We need the floor of a benchtop plate washer, 448 wide and 382 deep. It carries 10 kg on four feet; 400 a year.

Datum: x from the middle, y from the front, in mm.

M4 screws from below:
- side housings: x ±215.5, y 40/176/340
- bay wall: x ±60/±180, y 186
- rear panel: x −180/−60/20/180, y 373
- drive plate: −130/203, 140/203, −70/244, 60/244
- valve shelf: −188/210, −188/340, −51/270, −51/340
- pump mounts: x 22/110, y 292/340

M3 from below: deck x 0/±145, y 18/158; power supply x 183, y 228/305.

M4 feet: x ±160, y 35/355. M4 earth studs: 182/347, 141/300.

A driver must reach screws above at x −176/−138/−100, y 323/337; −144/274; −132/286; −63/280; −63/304.

Buffer leaks at the self-supporting deck's edges (x ±199, y 176) and behind the wall's foot (y 193). It must drain.

Everything sits on one level and is screwed from below, so a flat sheet is enough. It is 1.5 mm steel, laser cut and powder coated, with no folds. At 444 x 377 it stays 2 mm inside the housing at each side.

The deck carries itself, so two windows of 168 x 96 open the floor under it. They drain leaks and save 2 × 168 × 96 × 1.5 mm³ of steel, 0.38 kg. Slots of 20 x 4 follow the other leak lines: nine under the deck's rear edge, nine behind the wall's foot and four along each side.

Hole sizes follow the neighbour. M4 holes are 5 mm for the housings, wall, panel and shelf, whose positions vary more, and 4.5 mm for the drive plate and pump mounts. Driver access is 7 mm, and those holes drain too. The feet's nuts press into 5.4 mm holes and the earth studs into 4 mm, so neither needs holding from above. Round each earth stud a circle of 10 mm on the top face is masked from the powder coat, since the earth joint needs bare steel.

The part in FreeCAD (millimetres):

```python
"""Base."""

import FreeCAD as App
import Part
from FreeCAD import Vector

CLEAR = {2.5: 2.9, 3: 3.4, 4: 4.5, 5: 5.5}
LOOSE = 5  # for M4 screws that join bent, bonded or acrylic pieces
CLINCH = {3: (4.2, 6.3, 1.5), 4: (5.4, 7.9, 2)}  # shank, body, height
WIDTH = 448
DEPTH = 382
BASE_T = 1.5
CHEEK_T = 17
LINER_T = 10
LINER_SEAT = 2
INSIDE = WIDTH / 2 - CHEEK_T  # half the width between the cheeks
BAY_HALF, BAY_Y = INSIDE + LINER_SEAT - LINER_T, 176
CHEEK_X = WIDTH / 2 - CHEEK_T / 2
CHEEK_SCREW_Y = (40, BAY_Y, 340)
SHELF_X = (-197, -42)
VALVE_HOLES = 14
SELECTOR_X, SELECTOR_Y = (-176, -138, -100), 330
COLLECTOR_AT = (SELECTOR_X[1], 280)
COLLECTOR_HOLES = 12
PUMP_AT = (-63, 292)
PUMP_HOLES = 24
VACUUM_AT = (66, 316)
VACUUM_HOLES = (88, 48)
SUPPLY_AT = (183, 266.5)
SUPPLY_HOLES = 77
EARTH_AT = (182, 347)
BOND_AT = (141, 300)
FEET = [(x, y) for x in (-160, 160) for y in (35, 355)]
DECK_SCREWS = [(x, y) for x in (-145, 0, 145) for y in (18, 158)]
CHEEK_SCREWS = [(side * CHEEK_X, y) for side in (-1, 1) for y in CHEEK_SCREW_Y]
WALL_SCREWS = [(x, BAY_Y + 10) for x in (-180, -60, 60, 180)]
REAR_SCREWS = [(x, DEPTH - 9) for x in (-180, -60, 20, 180)]
PLATE_SCREWS = [(-130, 203), (140, 203), (-70, 244), (60, 244)]
SHELF_SCREWS = [(SHELF_X[0] + 9, 210), (SHELF_X[0] + 9, 340), (SHELF_X[1] - 9, 270), (SHELF_X[1] - 9, 340)]
ACCESS_D = 7  # under the screws of selector valves, collector and pump; a leak drains out there too
DRAIN, DRAIN_PITCH, DRAIN_ROWS, SIDE_DRAIN_Y = (20, 4), 45, (BAY_Y, BAY_Y + 18), (25, 70, 115, 155)
WINDOWS, WINDOW = [(side * 96, 98) for side in (-1, 1)], (168, 96)


def grid(centre, across, along):
    """The corners of a rectangle of holes; a size of 0 gives a pair."""
    return sorted({(centre[0] + i * across / 2, centre[1] + j * along / 2) for i in (-1, 1) for j in (-1, 1)})


def rounded_plate(centre, width, depth, radius):
    """A plate of the base's thickness with rounded corners."""
    plate = Part.makeBox(width, depth, BASE_T, Vector(centre[0] - width / 2, centre[1] - depth / 2, 0))
    corners = [e for e in plate.Edges if e.BoundBox.ZLength > BASE_T / 2]
    return plate.makeFillet(radius, corners)


def slot(length, width):
    """A slot along x, centred on the origin."""
    x, r = (length - width) / 2, width / 2
    outline = Part.Wire([
        Part.LineSegment(Vector(-x, -r, 0), Vector(x, -r, 0)).toShape(),
        Part.Arc(Vector(x, -r, 0), Vector(x + r, 0, 0), Vector(x, r, 0)).toShape(),
        Part.LineSegment(Vector(x, r, 0), Vector(-x, r, 0)).toShape(),
        Part.Arc(Vector(-x, r, 0), Vector(-x - r, 0, 0), Vector(-x, -r, 0)).toShape(),
    ])
    return Part.Face(outline).extrude(Vector(0, 0, BASE_T))


def holes(places, d):
    return [Part.makeCylinder(d / 2, BASE_T, Vector(x, y, 0)) for x, y in places]


SHELF_HOLES = dict(selector=[p for x in SELECTOR_X for p in grid((x, SELECTOR_Y), 0, VALVE_HOLES)],
                   collector=grid(COLLECTOR_AT, COLLECTOR_HOLES, COLLECTOR_HOLES)[::3], pump=grid(PUMP_AT, 0, PUMP_HOLES))
MOUNTS = grid(VACUUM_AT, *VACUUM_HOLES)
SUPPLY_SCREWS = grid(SUPPLY_AT, 0, SUPPLY_HOLES)

base = rounded_plate((0, DEPTH / 2 + 0.5), WIDTH - 4, DEPTH - 5, 5)

drain = slot(*DRAIN)
side_drain = drain.rotated(Vector(0, 0, 0), Vector(0, 0, 1), 90)
cuts = [rounded_plate(p, *WINDOW, 10) for p in WINDOWS]
cuts += [drain.translated(Vector(i * DRAIN_PITCH, y, 0)) for y in DRAIN_ROWS for i in range(-4, 5)]
cuts += [side_drain.translated(Vector(side * BAY_HALF, y, 0)) for side in (-1, 1) for y in SIDE_DRAIN_Y]

cuts += holes(CHEEK_SCREWS + WALL_SCREWS + REAR_SCREWS + SHELF_SCREWS, LOOSE)
cuts += holes(PLATE_SCREWS + MOUNTS, CLEAR[4])
cuts += holes(SHELF_HOLES["selector"] + SHELF_HOLES["collector"] + SHELF_HOLES["pump"], ACCESS_D)
cuts += holes(DECK_SCREWS + SUPPLY_SCREWS, CLEAR[3])
cuts += holes(FEET, CLINCH[4][0])
cuts += holes([EARTH_AT, BOND_AT], 4)

result = base.cut(cuts)
Part.show(result)
```
